- Turning this ring must move four chuck jaws in or out equally, and friction must hold them where they stop.
- Datum: spindle axis; z = 0 at the chuck's face, minus to the rear.
- It turns on a 107.97 mm hub, between a floor at z -22.5 and a thrust sleeve at z -41.1 (108.1 to 120 mm diameter), in a 204 mm cavity.
- Jaw teeth: 10 mm pitch, 4.95 mm thick, tips at z -25.6, outer flank R55, inner flank R100. Neighbouring jaws are offset by 2.5 mm. At least three teeth a jaw must be held.
- Two 8-tooth bevel pinions behind, axis z -50: module 2.75, 30° pressure angle, pitch radius 11 mm at 88 mm from the spindle axis, teeth there 4.7 mm thick.
- Loads: 320 N m on one pinion; 20.5 kN a jaw.
- Greased; up to 1,400 rpm.
- 2,000 a year.

A pitch radius of 88 mm at module 2.75 gives 64 bevel teeth, so the ring turns once for eight turns of a pinion. Both the teeth and the spiral see high contact pressure. The ring is therefore forged in 16MnCr5 and case-hardened.

The spiral has a 10 mm lead and four turns, which always leaves three closed grooves at each jaw. Its land is 4.9 mm, so the groove is 5.1 mm and the jaw teeth have 0.15 mm of play. Hardening distorts the ring, so 0.25 mm a side is left to grind off the flanks. Grinding stops at a low foot, 0.5 mm below the jaw teeth.

The 108.00 mm bore is ground, for 0.03 mm of play on the hub. At least 7 mm of metal lies between the bevel teeth's gaps and the spiral's grooves, to limit distortion. Six blind holes, 8 mm wide at 65 mm radius, balance the spiral's heavy side.

CAD program (CadQuery, mm):

```python
"""Scroll."""

from math import cos, radians, sin, tan
import cadquery as cq

PLAY = 0.06
ROOT_FILLET = 0.5  # loaded roots of hardened pieces
EDGE = 0.5
FLOOR_Z = -22.5
HUB_FIT = 108
MODULE, PINION_TEETH, SCROLL_TEETH, PRESSURE, BACKLASH = 2.75, 8, 64, radians(30), 0.25
SCROLL_ADDENDUM = 2
PINION_TOOTH = 4.7
PITCH_R, CONE, TOE, HEEL = MODULE * PINION_TEETH / 2, MODULE * SCROLL_TEETH / 2, 70, 97
PINION_Z = -50
SCROLL_D, SCROLL_FRONT, SPIRAL_Z = 202, FLOOR_Z - PLAY, -26.5
LEAD, LAND, SPIRAL_R = 10, 4.9, 57.5  # SPIRAL_R is the middle of the land at its start
SPIRAL_END, SPIRAL_ARC = 4 * 360, 45
SPIRAL_STOCK, FOOT_Z = 0.25, -26.1  # ground off each flank after the quench, down to a foot that the jaws' teeth clear
BOSS_D, THRUST_Z, WEB_Z, RIM_Z, ROOT_R = 120, -41, -38, -33.5, 0.75
BALANCE_D, BALANCE_T, BALANCE_R, BALANCE_ANGLES = 8, 6.5, 65, range(250, 296, 9)  # holes behind the spiral's heavy side


def polar(r, angle):
    return r * cos(radians(angle)), r * sin(radians(angle))


def spiral(angle, offset=0):
    """A point beside the middle of the spiral's land: tangent arcs about the corners of a small octagon."""
    middle = (angle // SPIRAL_ARC + 0.5) * SPIRAL_ARC
    cx, cy = polar(LEAD * SPIRAL_ARC / 720 / sin(radians(SPIRAL_ARC / 2)), middle + 90)
    x, y = polar(SPIRAL_R + LEAD * middle / 360 + offset, angle)
    return cx + x, cy + y


def spiral_land(width):
    """The spiral in plan, with a round nose at each end."""
    land = cq.Workplane("XY", origin=(0, 0, SPIRAL_Z)).moveTo(*spiral(0, -width / 2))
    for a in range(0, SPIRAL_END, SPIRAL_ARC):
        land = land.threePointArc(spiral(a + SPIRAL_ARC / 2, -width / 2), spiral(a + SPIRAL_ARC, -width / 2))
    land = land.tangentArcPoint(spiral(SPIRAL_END, width / 2), relative=False)
    for a in range(SPIRAL_END, 0, -SPIRAL_ARC):
        land = land.threePointArc(spiral(a - SPIRAL_ARC / 2, width / 2), spiral(a - SPIRAL_ARC, width / 2))
    return land.tangentArcPoint(spiral(0, -width / 2), relative=False).close()


def scroll_tip(r):
    """Height of the tip cone of the scroll's bevel teeth."""
    return PINION_Z + (PITCH_R - SCROLL_ADDENDUM) * r / CONE


def scroll_vee(r):
    """Height at which the two flanks of a gap between them would meet."""
    return PINION_Z + (PITCH_R + (PINION_TOOTH + BACKLASH) / 2 / tan(PRESSURE)) * r / CONE


def gap_section(x):
    """A gap between two teeth at x, with a round root, from just below the tip cone."""
    low, vee = scroll_tip(x) - 0.5, scroll_vee(x)
    half = (vee - low) * tan(PRESSURE)
    root_y = ROOT_R * cos(PRESSURE)
    root_z = vee - root_y / tan(PRESSURE)
    return (
        cq.Workplane("YZ", origin=(x, 0, 0))
        .moveTo(-half, low)
        .lineTo(-root_y, root_z)
        .threePointArc((0, vee - ROOT_R / sin(PRESSURE) + ROOT_R), (root_y, root_z))
        .lineTo(half, low)
        .close()
        .val()
    )


bore, boss, r = HUB_FIT / 2, BOSS_D / 2, SCROLL_D / 2
gap = cq.Solid.makeLoft([gap_section(x) for x in (TOE - 1, HEEL + 1)], True)
gaps = (
    cq.Workplane("XY")
    .polarArray(0, 180 / SCROLL_TEETH, 360, SCROLL_TEETH)
    .eachpoint(lambda loc: gap.moved(loc))
)
balance_holes = (
    cq.Workplane("XY", origin=(0, 0, WEB_Z))
    .pushPoints([polar(BALANCE_R, a) for a in BALANCE_ANGLES])
    .circle(BALANCE_D / 2)
    .extrude(BALANCE_T)
)
scroll = (
    cq.Workplane("XZ")
    .polyline([(bore, SPIRAL_Z), (bore, THRUST_Z), (boss, THRUST_Z), (boss, WEB_Z), (TOE, WEB_Z), (TOE, scroll_tip(TOE)),
               (HEEL, scroll_tip(HEEL)), (HEEL, RIM_Z), (r, RIM_Z), (r, SPIRAL_Z)])
    .close()
    .revolve(360, (0, 0, 0), (0, 1, 0))
    .cut(gaps)
    .cut(balance_holes)
)

# The spiral: its milled foot with round roots, its ground land, and the bore's lead-in
above_foot = cq.Workplane("XY", origin=(0, 0, FOOT_Z)).circle(r + 1).extrude(-FOOT_Z)
lead_in = (
    cq.Workplane("XZ")
    .polyline([(0, SPIRAL_Z - bore - EDGE), (bore + EDGE, SPIRAL_Z), (bore + EDGE, 0), (0, 0)])
    .close()
    .revolve(360, (0, 0, 0), (0, 1, 0))
)
scroll = (
    scroll.union(spiral_land(LAND + 2 * SPIRAL_STOCK).extrude(SCROLL_FRONT - SPIRAL_Z))
    .edges()
    .filter(lambda e: abs(e.Center().z - SPIRAL_Z) < PLAY and not e.IsClosed())  # not the bore's and the rim's circles
    .fillet(ROOT_FILLET)
    .cut(above_foot)
    .union(spiral_land(LAND).extrude(SCROLL_FRONT - SPIRAL_Z))
    .cut(lead_in)
)

result = scroll
```
